In a low scissor lift, two pairs of links cross on one axle. This is that axle. Datum: the middle of the lift, along the axle.

- Inner links: composite bushes, bore 12, from 42.1 to 51.1 on each side.
- Outer links: the same bushes, from 51.4 to 60.4.
- The inner links must be guided sideways to 0.1 mm a side, since they keep the lift's cover off its guard.
- Walls stand at 65 on each side.
- Two bars pass under the axle; their top edges come within 9.5 of its line.
- Load: the inner links push against the outer ones with 3.6 kN a side in the worst lift, 6 kN when the drive reaches its limit under the same load.
- Each link swings through 28°, the inner and outer ones in opposite senses, 125,000 times up and down. No greasing.
- 1200 a year.

Bending decides this axle. The two links on a side push in opposite directions 9.3 mm apart, which makes 3.6 kN x 9.3 = 33 N m, carried right across the middle. The weakest section is the undercut at each shoulder, 11.37 across: 230 MPa in the worst lift, about 390 at the drive's limit. Hardened 42CrMo4 bears that, and its ground surface suits the dry bushes.

The middle is thickened to 16. Its shoulders stand at 42.0, so they guide the inner links with 0.1 play, and its radius of 8 clears the bars by 1.5.

Outside the links, grooves for standard 12 mm circlips start at 60.6, 0.2 beyond the bushes. The ends stop at 63.7, short of the walls. Chamfers of 1 mm lead the bushes on.

The axle is turned from both ends, then hardened and ground. If the journals met the shoulders in sharp corners, a grinding wheel couldn't reach them, and cracks would start there, at the weakest section. So each journal has an undercut at its shoulder, 1.5 wide and 0.3 deep, with corner radii of 0.3; its outer end slopes up to the journal at 45°. It takes the section from 11.97 to 11.37 across, and the stress from 200 to 230 MPa in the worst lift, from about 330 to 390 at the drive's limit. The inner bushes keep 7.6 of their 9 mm on the journal and press on it with 40 MPa in the worst lift, 66 at the drive's limit; such bushes bear about 140 at a slow swing. 42CrMo4 hardened and tempered to a yield point of 900 bears the limit. Cracks would come from the 125,000 lifts: with a notch factor of about 2.2 the worst lift makes 510 MPa in the corner and then falls back to nothing, which is 255 either side of the mean. With a tensile strength of 1100 the steel bears about 330 either side of that mean for good.

CAD program (CadQuery, mm):

```python
"""Centre axle."""

import cadquery as cq

PLAY = 0.3
CHANNEL_W = 140
CHANNEL_T = 5
INSIDE = CHANNEL_W / 2 - CHANNEL_T
PIN_D = 12
SHOULDER_D = 16
PIN_FIT = 0.03
PIN_TAIL = 3.1
UNDERCUT = (1.5, 0.3, 0.3)  # at each shoulder, for the grinding wheel: width, depth, corner radius
LINK_T = 8
LINK_BUSH = (PIN_D, 14, 9, 20)
LINK_PITCH = LINK_T + 1 + PLAY
SPACER_L = 4.4
SPACER_PLAY, SHOULDER_PLAY = 0.2, 0.1  # beside the links, at the spacers and on the centre axle; they guide the hood clear of the guard
OUTER_Y = INSIDE - SPACER_L - SPACER_PLAY - LINK_BUSH[2]  # inner faces of the outer links and, on the next line, of the inner links
INNER_Y = OUTER_Y - LINK_PITCH
CIRCLIPS = {12: (11.5, 1, 1.8, 3.3), 25: (23.9, 1.2, 3, 4.4)}  # DIN 471: groove, thickness, width, lug

CLIP_PLAY = 0.2
OUTER_CLIP = OUTER_Y + LINK_PITCH - PLAY + CLIP_PLAY
shoulder = INNER_Y - SHOULDER_PLAY
clip = OUTER_CLIP

d, (groove, thick, *_) = PIN_D - PIN_FIT, CIRCLIPS[PIN_D]
end = clip + PIN_TAIL
wide, deep, corner = UNDERCUT
root = d - 2 * deep
half = [(SHOULDER_D, shoulder), (root, shoulder), (root, shoulder + wide - deep), (d, shoulder + wide)]
half += [(d, clip), (groove, clip), (groove, clip + thick + 0.1), (d, clip + thick + 0.1), (d, end - 1), (d - 2, end), (0, end)]
profile = [(dia, -z) for dia, z in half[::-1]] + half

pin = (
    cq.Workplane("XZ")
    .polyline([(dia / 2, z) for dia, z in profile])
    .close()
    .revolve(360, (0, 0, 0), (0, 1, 0))
)
# corners at the root of the undercuts
pin = (
    pin.edges("%CIRCLE")
    .filter(lambda e: abs(e.radius() - root / 2) < 1e-4)
    .fillet(corner)
)

result = pin
```
